Every pot of a disc magazine has one of these at its tail, turning on a 7.96 mm shaft between two ears 25.8 mm apart; a sliding steel block catches it in a groove and so tilts the pot by 90°. While the magazine indexes, the part travels sideways through this groove on a 312 mm radius about the disc's axis, its own axis along the path, at up to 0.2 m/s. The groove is 24 mm long and slants by 20° to the level pot's axis, and its flanks lie 9.35 mm inward and 9.25 mm outward of the part's axis; a pot that has sagged arrives 0.25 mm further in. An air cylinder can press the block on it with 1,178 N, grease and some coolant mist are present, and the magazines take 14,400 a year.

The roller must slip into a close groove from the side and then roll in it under load. I turn it from 16MnCr5, case-harden it, and grind the outside and the 8 mm bore. Its 25 mm length leaves about 0.4 mm to each ear.

The middle 18 mm is a plain cylinder of 18 mm diameter. As the groove slants, the block's 1,178 N becomes 1,178 / cos 20° = 1,254 N square to the flank. There it gives 70 N per millimetre, or about 530 MPa of contact pressure on a flat flank, which a hardened surface bears. On the shaft the pressure is 1,254 / (8 × 25) = 6.3 MPa.

The ends fall away. On its curved path the straight roller's ends lie 12.5² / (2 × 312) = 0.25 mm outside the arc, which is all the play at the outer flank. A sagged pot uses up most of the play at the inner one. So each end tapers by 0.4 mm in radius, and the last millimetre by a further 1 mm, which guides the roller in instead of letting its edge strike the block.

The model, in OpenSCAD:

```openscad
// Tail roller. Runs free round the magazine, and rolls in the tilt block as the pot tilts. Its ends fall away to lead it into the groove.

$fn = 96;

TAIL_D = 18;
TAIL_LAND = 18;
TAIL_CROWN = 0.4;
TAIL_LEAD = 1;
EAR_IN = 12.5;
PIN_D = 8;
eps = 0.01;

// A round bore from z0 to z1, cut past both ends.
module bore(d, z0, z1) {
    translate([0, 0, z0 - eps])
        cylinder(d = d, h = z1 - z0 + 2 * eps);
}

// Revolves an outline of [diameter, z] about z.
module turned(points) {
    rotate_extrude()
        polygon([for (p = points) [p[0] / 2, p[1]]]);
}

end_d = TAIL_D - 2 * TAIL_CROWN;
half = [
    [TAIL_D, TAIL_LAND / 2],
    [end_d, EAR_IN - TAIL_LEAD],
    [end_d - 2 * TAIL_LEAD, EAR_IN],
    [0, EAR_IN]
];

difference() {
    turned(concat([for (i = [len(half) - 1 : -1 : 0]) [half[i][0], -half[i][1]]], half));
    bore(PIN_D, -EAR_IN, EAR_IN);
}
```
